A syringe pump is built on an upright plate, 108 mm wide and 8 thick, with a rail on its front; this part sits at the plate's top and carries the motor and the valve from which the syringe hangs. The datum is the rail's axis on the plate's front face, at the top edge; x right, y forward, in mm. The plate spans x -16 to 92 and has M4 threads at x 6, 37 and 68, 10 below the edge. A NEMA 17 motor stands on top with its screw pointing down at x 23, y 29. The valve, as large, stands at x 68, y 29; its 32 mm head hangs through, and it has M3 threads at two opposite corners of a 31 mm square. Screw and syringe must be parallel to the rail. They pull against each other with up to 200 N. 100 a year.

Any tilt between screw, syringe and rail would bind the plunger. A folded bracket would bring its bend's error into that, so the head is milled from one block of 6061, with leg, seat and bores cut in one set-up from below. Motor and valve stand on the top face, so that is milled first, and the block rests on it for this set-up: it comes out parallel to the seat.

It is a shelf 8 mm thick, 108 x 63 mm, that stands on the plate's top edge. A leg 78 mm wide, 5 thick and 20 high lies on the plate's front and takes three M4 screws. Edge and face together set it square.

Motor and valve are 42.3 mm wide and 45 mm apart, so 2.7 mm is left between them. At 200 N they twist the head with 200 x 45 mm = 9 N·m; over the outer screws, 62 mm apart, that is 145 N each.

The M3 heads are sunk from below, with 3 mm of metal left under them. The motor's pilot hole has 0.3 mm of play, so the motor can be lined up with its screw before it is tightened.

The model, in CadQuery:

```python
"""Pump head. Milled square, so that syringe and screw hang parallel to the rail.

The datum, on the plate's front face at its top edge, lies here at x 0, y 3, z 197; z is up.
"""

import cadquery as cq

DOWN = (0, 0, -1)
RIGHT = (1, 0, 0)
CLEARANCE = {3: 3.4, 4: 4.5, 5: 5.5}
COUNTERBORE = {3: 6, 4: 8, 5: 10}

NEMA_17 = (42.3, 31)
PILOT_D = 22
PUMP_X, PUMP_H, PUMP_T, PUMP_FACE, PUMP_REACH, PUMP_AXIS_Y = (-16, 92), 205, 8, 3, 58, 32
PUMP_BACK = PUMP_FACE - PUMP_T
PUMP_LEG_X, PUMP_LEG, PUMP_HEAD_FLOOR = (-2, 76), (5, 20), 3  # the head stands on the plate's top edge, and its leg lies on the plate's front face
PUMP_SCREW_X = 23
SYRINGE_X = 68
VALVE_HEAD, VALVE_HOLES = (32, 23), [(-15.5, -15.5), (15.5, 15.5)]

under, (leg_t, leg_h) = PUMP_H - PUMP_T, PUMP_LEG
PUMP_MOTOR, PUMP_VALVE = (
    cq.Workplane(cq.Plane(origin=(x, PUMP_AXIS_Y, under), xDir=RIGHT, normal=DOWN))
    for x in (PUMP_SCREW_X, SYRINGE_X)
)

leg = (
    cq.Workplane("XY", origin=(PUMP_LEG_X[0], PUMP_FACE, under - leg_h))
    .box(PUMP_LEG_X[1] - PUMP_LEG_X[0], leg_t, leg_h, centered=False)
)
head = (
    cq.Workplane("XY", origin=(PUMP_X[0], PUMP_BACK, under))
    .box(PUMP_X[1] - PUMP_X[0], PUMP_REACH - PUMP_BACK, PUMP_T, centered=False)
    .edges("|Z")
    .fillet(2)
    .union(leg)
)

# screws through the leg
head = (
    head.copyWorkplane(cq.Workplane("XZ", origin=(sum(PUMP_LEG_X) / 2, PUMP_FACE, under - leg_h / 2)))
    .rarray(31, 1, 3, 1)
    .hole(CLEARANCE[4])
)

# motor and valve, with their screw heads sunk from below
sunk = PUMP_T - PUMP_HEAD_FLOOR
head = (
    head.copyWorkplane(PUMP_MOTOR)
    .rarray(NEMA_17[1], NEMA_17[1], 2, 2)
    .cboreHole(CLEARANCE[3], COUNTERBORE[3], sunk)
    .pushPoints([(0, 0)])
    .hole(PILOT_D + 0.3)  # NEMA 17 pilot; the motor is screwed tight with the carriage run up
)
head = (
    head.copyWorkplane(PUMP_VALVE)
    .pushPoints(VALVE_HOLES)
    .cboreHole(CLEARANCE[3], COUNTERBORE[3], sunk)
    .pushPoints([(0, 0)])
    .hole(VALVE_HEAD[0] + 1)
)

result = head
```
